A servo's shaft points down into a universal joint that turns a robot's tool, with 7 Nm reversing at every pick. With the joint's centre as datum, the shaft (19 mm, with a 6 mm key whose lower end is at 34) ends 30 mm above it. The joint's cross is 23.9 mm wide and turns on two flanged bearings, 13 mm in diameter and 5 wide including a 1.1 mm flange, whose inner faces are 24 apart. The other fork, 31.8 across and reaching 9 mm above its pins, tilts by up to 42°. A separate cap with two M5 screws, 29 mm apart and 39 above the centre, closes round the shaft; motor and joint go in together through an 80 mm bore.

This is a fork and half a shaft clamp in one piece, so no joint between them can work loose. It is milled from a 6061 block, and both bearing seats are reamed in line.

The ears are 3.9 mm thick: the bearing's width less its flange. The flange then rests outside and the bearing ends flush inside. At 7 Nm each bearing carries 7,000 / 29 = 240 N, and about 325 N at 42°. The throat is 18 deep, because at 42° the other fork's ears rise to 15.9 sin 42° + 9 cos 42° = 17.3. That leaves a solid floor of 12 up to the shaft's end.

The clamp is 42 x 30 and 18 high, which passes the 80 mm bore easily. It stops 0.5 short of the shaft's middle, so the cap closes on the shaft and not on the yoke. Two screws at 7 kN grip with about 40 Nm, so the key only sets the angle. Its keyway is open at the top.

CAD program (build123d, mm):

```python
"""Drive yoke."""

from build123d import *

LEAD_IN = 0.5
SERVO_SHAFT = 19
SERVO_SHAFT_L = 40
SERVO_KEY_W = 6
SERVO_KEY_L = 28
SERVO_KEY_AT = -22
SERVO_KEYWAY_TO = 12.3
FORK_GAP = 24
EAR_R = 9
EAR_CORNER = 8
THROAT = 18
THROAT_R = 3
YOKE_BEARING_D = 13
YOKE_BEARING_W = 5
YOKE_FLANGE_T = 1.1
EAR_T = YOKE_BEARING_W - YOKE_FLANGE_T  # each bearing ends flush with the inside of its ear
FORK_W = FORK_GAP + 2 * EAR_T
CLAMP_SIZE, CLAMP_FLOOR, CLAMP_H, CLAMP_CORNER, CLAMP_GAP = (42, 30), 12, 18, 3, 1  # the floor reaches from the throat to the shaft's end
CLAMP_SCREW_X = 14.5
BEARING_PRESS = 0.01
DOWN = (Align.CENTER, Align.CENTER, Align.MAX)
SIDES = (-1, 1)
CLAMP_Z = THROAT + CLAMP_FLOOR + CLAMP_H / 2


def outline(corners, radii=None, plane=Plane.XY):
    """A polygon; radii rounds the corners of those numbers."""
    with BuildSketch() as shape:
        Polygon(*corners, align=None)
        for k, radius in (radii or {}).items():
            fillet(shape.vertices().sort_by_distance((*corners[k], 0))[0], radius)
    face = shape.sketch.face()
    return plane * (face if face.normal_at().Z > 0 else -face)


def sink(diameter, depth):
    Cylinder(diameter / 2, depth, align=DOWN, mode=Mode.SUBTRACT)


def lead_in(diameter, size=LEAD_IN):
    Cone(diameter / 2 - size, diameter / 2 + size, 2 * size, align=DOWN, mode=Mode.SUBTRACT)


def key_outline(width, length, plane):
    with BuildSketch(plane) as shape:
        SlotOverall(length, width)
    return shape.sketch


def facing(z_dir, *origins):
    return Locations(*[Plane(origin, z_dir=z_dir).location for origin in origins])


def ear_outline(base):
    """A fork seen along its pins."""
    return outline([(-EAR_R, -EAR_R), (EAR_R, -EAR_R), (EAR_R, THROAT + base), (-EAR_R, THROAT + base)], {0: EAR_CORNER, 1: EAR_CORNER})


def throat_outline():
    return outline([(-FORK_GAP / 2, -2 * EAR_R), (FORK_GAP / 2, -2 * EAR_R), (FORK_GAP / 2, THROAT), (-FORK_GAP / 2, THROAT)], {2: THROAT_R, 3: THROAT_R})


def fork(base):
    """Two ears on the x axis, joined above the throat."""
    with BuildPart() as yoke:
        extrude(Plane.YZ * ear_outline(base), FORK_W / 2, both=True)
        extrude(Plane.XZ * throat_outline(), FORK_W, both=True, mode=Mode.SUBTRACT)
        with Locations(*[Rot(0, side * 90, 0) * Pos(0, 0, FORK_W / 2) for side in SIDES]):
            sink(YOKE_BEARING_D - BEARING_PRESS, FORK_W / 2)
            lead_in(YOKE_BEARING_D, 0.3)
    return yoke.part


def clamp_outline():
    with BuildSketch() as shape:
        RectangleRounded(*CLAMP_SIZE, CLAMP_CORNER)
    return shape.sketch


def drive_keyway():
    """Open at the top; its round end lies 1 under the key's."""
    low = THROAT + CLAMP_FLOOR + SERVO_SHAFT_L + SERVO_KEY_AT - SERVO_KEY_L / 2 - 1
    return key_outline(SERVO_KEY_W, SERVO_KEY_L, Plane((0, 0, low + SERVO_KEY_L / 2), x_dir=(0, 0, 1), z_dir=(0, -1, 0)))


ears = fork(CLAMP_FLOOR)
with BuildPart() as yoke:
    add(ears)
    extrude(Plane.XY.offset(THROAT) * clamp_outline(), CLAMP_FLOOR + CLAMP_H)
    with Locations((0, 0, THROAT + CLAMP_FLOOR + CLAMP_H)):
        sink(SERVO_SHAFT, CLAMP_H)
        lead_in(SERVO_SHAFT)
        with Locations((0, CLAMP_SIZE[1] / 2 - CLAMP_GAP / 2, 0)):
            Box(CLAMP_SIZE[0], CLAMP_SIZE[1], CLAMP_H, align=DOWN, mode=Mode.SUBTRACT)
    extrude(drive_keyway(), SERVO_KEYWAY_TO, mode=Mode.SUBTRACT)
    with facing((0, 1, 0), *[(side * CLAMP_SCREW_X, 0, CLAMP_Z) for side in SIDES]):
        sink(5, CLAMP_SIZE[1])

result = yoke.part
```
